Table tennis balls (40 mm) rise in single file up a column and must turn forward into a swivelling yoke. Design the piece that turns them. Datum: the column web's front face (z = 0, forward positive) and its top edge (y = 0); x = 0 is the middle of the way.

- Column: web 2.5 mm thick. Channel walls from x = ±22 to ±24.6 end at y = 0. Ball centres rise at z = 22.
- Exit: ball centres at y = 33, moving forward at z = 54.
- Above: a fixed deck with its underside at y = 55.8 and its front edge at z = 38.8.
- Ahead: the yoke sweeps back to z = 44 at x = ±25, and to z = 49 at x = ±10.
- Fixing: two 3.2 mm holes in the web at x = ±16.5, y = −8, for 2.9 by 9.5 mm tapping screws from the front.
- Leads pass about 11 mm behind the web's front face.
- A jammed feed pushes the row with up to 22 N.
- 10,000 a year, indoors.

A 90° turn with 22 N along the row presses the ball outward with 22 · √2 = 31 N. Two curved rails take that and touch the ball on narrow lines, so dust has little to build up on.

The rails are 2.4 mm thick, 18 mm apart, and cut to a 52.5 mm radius about y = 1, z = 54. This keeps a 44 mm way round the bend. They thin out toward their front tips. The deck ends 8 mm short of these, so it does not back them. A ball jammed at the tips turns the row by about 45° and presses outward with 2 · 22 · sin 22.5° = 17 N: 8.4 N up and 3.8 N sideways on each rail. Below the deck's edge, 8.2 mm from the tip, a rail is 1.5 mm wide and 4.1 mm high, and bears about 16 + 20 = 36 MPa. ABS yields at about 40 MPa, so the tips bend but hold, with little to spare. Side walls carry on the column's walls, 44 mm apart.

The rails end at z = 47 and the side walls at z = 40, because the yoke sweeps further back at its sides.

Rails, walls and a 2.5 mm back plate are one ABS moulding that draws straight forward. The plate lies behind the web. Two 6 mm bosses on its back, ending at z = −10, give the screws 7 mm of thread and stay clear of the leads.

The rails and side walls start only 0.2 mm above the web. 1 mm fillets run up their sides, but the corners under their feet are sharp: a 1 mm fillet there would run into the web's top rear edge and hold the plate 0.4 mm off. These corners bear little. A ball jammed at the tips, 50 mm ahead, bends a rail's root with 8.4 · 50 / (2.4 · 55.6² / 6) = 0.3 MPa upward and 3.8 · 50 / (55.6 · 2.4² / 6) = 3.6 MPa sideways.

The model, in CadQuery:

```python
"""Upper guide. X and Z are as in the brief; Y is the height above the floor, with the web's top edge at 432."""

import math
import cadquery as cq

BALL_WAY = 44
DRAFT = 0.6
SMALL_R = 1
WALL, SKIN = 2.5, 2.2  # large mouldings, small housings
PLAY = 0.2
PILOT = {2.9: 2.4}  # mouths of the cored holes for tapping screws
SPINE_TOP = 432
CHANNEL_WALL = 2.6
GUIDE_SCREWS = [(x, 424) for x in (-16.5, 16.5)]
BEND_R, RAIL_X = 32, 9  # the balls' way into the yoke
DECK_Z = 490
THROAT_DROP = 25
HALF_WAY = BALL_WAY / 2
BEND_CENTRE = (HALF_WAY + BEND_R, DECK_Z - THROAT_DROP - BEND_R)  # forward of the track, and height

forward, level = BEND_CENTRE
top, foot = DECK_Z - SKIN, SPINE_TOP + PLAY
middle = (foot + top) / 2
radius = BEND_R + math.sqrt(HALF_WAY ** 2 - (RAIL_X - 1) ** 2)

rails = (
    cq.Workplane("XY", origin=(0, 0, -WALL))
    .pushPoints([(-RAIL_X, middle), (RAIL_X, middle)])
    .rect(2.4, top - foot)
    .extrude(forward - 7 + WALL, taper=DRAFT)
    .cut(cq.Workplane("YZ").center(level, forward).circle(radius).extrude(HALF_WAY, both=True))
)

side = HALF_WAY + CHANNEL_WALL
bottom = GUIDE_SCREWS[0][1] - 6
wall_x = HALF_WAY + CHANNEL_WALL / 2
walls = (
    cq.Workplane("XY", origin=(0, 0, -WALL))
    .pushPoints([(-wall_x, middle), (wall_x, middle)])
    .rect(CHANNEL_WALL, top - foot)
    .extrude(forward - 14 + WALL, taper=DRAFT)
)
bosses = (
    cq.Workplane("XY", origin=(0, 0, -2 * WALL))
    .pushPoints(GUIDE_SCREWS)
    .circle(6 / 2)
    .extrude(-(10 - 2 * WALL), taper=DRAFT)
)
pilots = (
    cq.Workplane("XY", origin=(0, 0, -WALL))
    .pushPoints(GUIDE_SCREWS)
    .circle(PILOT[2.9] / 2)
    .extrude(-(10 - WALL), taper=DRAFT)
)

part = (
    cq.Workplane("XY", origin=(0, 0, -WALL))
    .center(0, (bottom + top) / 2)
    .rect(2 * side, top - bottom)
    .extrude(-WALL)
    .union(rails)
    .union(walls)
    .union(bosses)
)
part = (
    part.edges("|Y or %CIRCLE")
    .edges(
        cq.selectors.BoxSelector(
            (-HALF_WAY - 1, bottom, -2 * WALL - 1), (HALF_WAY + 1, top, -WALL + 1)
        )
    )
    .fillet(SMALL_R)  # not under the feet, where the web's edge lies close
    .cut(pilots)
)

result = part
```
